A 15 kg battery is lowered by hand into a pallet shuttle, and needs a seat that guides it in one way round only and holds it through every stop.

Take the centre of the battery's foot as datum, z from the floor below the tray, a 3 mm steel pan to which the tray is welded. The pack is 280 (x) by 214 (y) by 138 high, with its edges rounded to 4. Two lugs, 36 wide, have their undersides 90 above the pack's foot; their M6 thumb screws are at (155, 62) and (-155, -62), and turn into DIN 929 weld nuts under the tray's flanges. A socket sticks out 18 on the +x side, from y 0 to 44, starting 96 above the foot.

Gearmotors lie beyond both long sides. At -y there is room out to 127 only between x -20 and 130; at +y, only between x -100 and 100. Elsewhere they come within 110 of the middle. Covers lie 155 above the floor. Dry indoor use, 300 a year.

The pack must drop in easily, so the tray leaves it 1 mm of play on each side, and its guiding walls flare outward by 30 degrees from 120 mm up. Their tops reach 141 mm, below the covers.

I fold it from 2 mm S235 sheet, laser-cut, which is ample for 15 kg. The base has a large opening, so the pack rests on a rim.

The walls along the long sides stand only where the gearmotors leave room: x -15 to 125 on one side and ±95 on the other. Two flanges at 92 mm meet the battery's lugs and have 8 mm holes, which take the centring collars of the weld nuts. Holes of 6.6 mm would pass the thumb screws, but are 1.4 mm too small for the collars, and would keep the nuts from lying against the flanges.

The lugs alone would let the pack go in turned round. The flared wall on the -x side therefore runs from y -41 to 103. A turned pack brings its socket down onto that wall and can't seat. On the +x side the flare is only 20 mm long, clear of the socket.

The part in CadQuery (millimetres):

```python
"""Battery tray. Flared walls lead the pack in; the long left one stops the socket of a pack that is turned round."""

from math import cos, radians, sin
import cadquery as cq

WINDOW_R = 10
NUT_COLLAR = 8  # centres a DIN 929 M6 weld nut in its hole
BATTERY = (280, 214, 138)
BATTERY_LUG_Y = 62
TRAY_T, TRAY_PLAY, TRAY_WALL, TRAY_HEIGHT = 2, 1, 70, 92
TRAY_FLANGE, TRAY_LUG = 24, 36
TRAY_FLARE_Z, TRAY_FLARE, TRAY_FLARE_ANGLE = 120, 24, 30
TRAY_LEFT, TRAY_RIGHT, TRAY_A, TRAY_B = (-41, 103), (83, 103), (-15, 125), (-95, 95)  # where its walls flare, clear of lugs and gearmotors
LUG_X = BATTERY[0] / 2 + 15
Z = cq.Vector(0, 0, 1)


def strip(points, thickness, radius):
    """Section of sheet that is folded along a centre line."""
    line = [cq.Vector(*p) for p in points]
    normals = [Z.cross((b - a).normalized()) * (thickness / 2) for a, b in zip(line, line[1:])]
    shifts = [normals[0], *((a + b) * (1 / (1 + cos(a.getAngle(b)))) for a, b in zip(normals, normals[1:])), normals[-1]]
    corners = [p + s for p, s in zip(line, shifts)] + [p - s for p, s in zip(line, shifts)][::-1]
    section = cq.Sketch().polygon([(p.x, p.y) for p in [*corners, corners[0]]])
    for k in range(1, len(line) - 1):
        turn = 1 if normals[k - 1].cross(normals[k]).z > 0 else -1
        inner = line[k] + shifts[k] * turn
        outer = line[k] - shifts[k] * turn
        section = section.reset().vertices(cq.selectors.NearestToPointSelector(inner.toTuple())).fillet(radius)
        section = section.reset().vertices(cq.selectors.NearestToPointSelector(outer.toTuple())).fillet(radius + thickness)
    return section.reset()


t, bend, angle = TRAY_T / 2, 1.5 * TRAY_T, radians(TRAY_FLARE_ANGLE)
x, y = (side / 2 + TRAY_PLAY + t for side in BATTERY[:2])


def low(u):
    return [(u - bend - 1, t), (u, t), (u, TRAY_WALL)]


def flared(u):
    return [*low(u)[:2], (u, TRAY_FLARE_Z), (u + TRAY_FLARE * sin(angle), TRAY_FLARE_Z + TRAY_FLARE * cos(angle))]


flanged = [*low(x)[:2], (x, TRAY_HEIGHT - t), (x + TRAY_FLANGE, TRAY_HEIGHT - t)]

window = (
    cq.Workplane("XY")
    .rect(BATTERY[0] - 44, BATTERY[1] - 44)
    .extrude(TRAY_T)
    .edges("|Z")
    .fillet(WINDOW_R)
)
tray = cq.Workplane("XY").rect(2 * (x - bend), 2 * (y - bend)).extrude(TRAY_T).cut(window)

for s, guide in ((-1, TRAY_LEFT), (1, TRAY_RIGHT)):
    lug = (s * BATTERY_LUG_Y - TRAY_LUG / 2, s * BATTERY_LUG_Y + TRAY_LUG / 2)
    for line, (y0, y1) in ((low(x), (-guide[1], guide[1])), (flanged, lug), (flared(x), guide)):
        section = strip([(s * u, z) for u, z in line], TRAY_T, TRAY_T)
        tray = tray.union(cq.Workplane("XZ", origin=(0, y0, 0)).placeSketch(section).extrude(y0 - y1))

for e, (x0, x1) in ((-1, TRAY_A), (1, TRAY_B)):
    section = strip([(e * u, z) for u, z in flared(y)], TRAY_T, TRAY_T)
    tray = tray.union(cq.Workplane("YZ", origin=(x0, 0, 0)).placeSketch(section).extrude(x1 - x0))

bores = (
    cq.Workplane("XY", origin=(0, 0, TRAY_HEIGHT))
    .pushPoints([(s * LUG_X, s * BATTERY_LUG_Y) for s in (-1, 1)])
    .circle(NUT_COLLAR / 2)
    .extrude(-TRAY_T)
)

result = tray.cut(bores)
```
